Design the support for one end of the lift's cross shaft; there are two per robot, so 600 a year. The shaft is 30 mm in diameter and lies 75 mm above the base's steel floor plate, on which your part stands. It runs in a bought flange bearing with two M12 holes, 117 mm apart and level with the shaft, one on each side.

The shaft arrives from above as a finished unit, with gearbox, bearings and sprockets already on it. Nothing can be threaded on afterwards.

The chain pulls the shaft forward, level with the floor and square to the shaft. The pull at this bearing is 2.4 kN with a full box at rest and 6.2 kN at the motor's peak.

Since the shaft comes down with its sprockets on, a closed hole is no use. The plate has a slot open at the top, 40 wide, which leaves 5 mm each side of the shaft and 5 under it. The bearing's flange bridges the slot and carries the load to both sides.

I cut it from 12 mm S235, so it welds straight to the floor plate and gives the M12 screws a full diameter of thread. It is 156 wide and 110 high, with a 58 mm cheek on each side of the slot.

The pull runs along the plate, where it is stiff. Each cheek takes 3.1 kN, 20 mm above the slot's floor: 3,100 × 20 / (12 × 58² / 6) = 9 MPa. At the weld, 6,200 × 75 / (12 × 156² / 6) gives about 10 MPa. The bearing's balls run about 20 mm outside the plate's face, 26 from its middle, so the pull also twists the plate: one cheek is pushed and the other pulled across its 12 mm with 6,200 × 26 / 117 = 1,380 N. That adds 1,380 × 20 / (58 × 12² / 6) = 20 MPa above the slot's floor and, with half the width for each cheek, 1,380 × 75 / (78 × 12² / 6) = 55 MPa at the weld. The most is then about 65 MPa, and S235 yields at 235. The threads are made in a jig before welding.

The model, in build123d:

```python
"""Bearing plate.

The origin is on the ground under the robot's drive axle, with z up and +x to the rear.
The top of the floor plate is at z = 50, and the shaft runs along y.
"""

from build123d import *

FLOOR_Z = (25, 50)
SHAFT_X = 430
SHAFT_Z = 125
BEARING_PLATE_Y = (228, 240)
UP = (0, 0, 1)
EAST = (1, 0, 0)
NORTH = (0, 1, 0)
AXES = {"x": EAST, "y": NORTH, "z": UP}
CUT = Mode.SUBTRACT
UNDER = (Align.CENTER, Align.CENTER, Align.MAX)
PITCH = {3: 0.5, 4: 0.7, 5: 0.8, 6: 1, 8: 1.25, 10: 1.5, 12: 1.75}
CAP, BUTTON, SUNK, GRUB = "ISO4762", "ISO7380", "ISO10642", "ISO4026"


def plane(axis, at):
    return {"x": Plane.YZ.offset(at), "y": Plane.XZ.offset(-at), "z": Plane.XY.offset(at)}[axis]


def facing(point, way):
    """A place at the point whose z looks along way."""
    return Location(Plane(point, x_dir=EAST if abs(way[0]) < 0.5 else NORTH, z_dir=way))


def prism(axis, corners, a, b, mode=Mode.ADD):
    """Extrudes a polygon from a to b; a third number rounds that corner."""
    with BuildSketch(plane(axis, a)) as sketch:
        Polygon(*[c[:2] for c in corners], align=None)
        for corner in corners:
            if len(corner) > 2:
                fillet(sketch.vertices().sort_by_distance((*corner[:2], 0))[0], corner[2])
    extrude(sketch.sketch, amount=b - a, dir=AXES[axis], mode=mode)


def both_sides(half):
    """A path and, backwards, its image in the second axis."""
    return [*half, *[(-c[0], *c[1:]) for c in reversed(half)]]


class Screws:
    """A pattern of like screws: where their heads bear, the way the heads look, and the thickness that they clamp."""

    def __init__(self, kind, d, length, grip, way, points):
        self.kind, self.d, self.length, self.grip = kind, d, length, grip
        self.places = [facing(p, way) for p in points]
        self.name = f"{ {CAP: 'Cap', BUTTON: 'Button', SUNK: 'Countersunk', GRUB: 'Set'}[kind]} screw M{d}x{length}"

    def at(self, *frames):
        twin = Screws(self.kind, self.d, self.length, self.grip, UP, [])
        twin.places = [frame * place for frame in frames for place in self.places]
        return twin

    def side(self, sign, axis=1):
        """The same pattern for sign 1, its mirror image for -1."""
        flip = lambda v: tuple(c * sign if k == axis else c for k, c in enumerate(v))
        twin = self.at()
        twin.places = [facing(flip(p.position), flip(Plane(p).z_dir)) for p in self.places]
        return twin

    def pair(self, axis=1):
        twin = self.side(-1, axis)
        twin.places += self.places
        return twin

    def threads(self, depth):
        return [{"male": False, "d": self.d, "pitch": PITCH[self.d], "from": list((p * Pos(0, 0, -self.grip)).position), "to": list((p * Pos(0, 0, -self.grip - depth)).position)} for p in self.places]


def tap_through(s, wall):
    with Locations(*[p * Pos(0, 0, -s.grip) for p in s.places]):
        Cylinder(s.d / 2, wall, align=UNDER, mode=CUT)


TOP = FLOOR_Z[1]
BEARING_SCREWS = Screws(CAP, 12, 25, 13, NORTH, [(SHAFT_X + x, BEARING_PLATE_Y[1] + 13, SHAFT_Z) for x in (-58.5, 58.5)])

with BuildPart() as part:
    prism("y", [(SHAFT_X + u, *rest) for u, *rest in both_sides([(78, TOP), (78, 160, 10), (20, 160), (20, SHAFT_Z - 20, 15)])], *BEARING_PLATE_Y)
    tap_through(BEARING_SCREWS, BEARING_PLATE_Y[1] - BEARING_PLATE_Y[0])

result = part.part
```
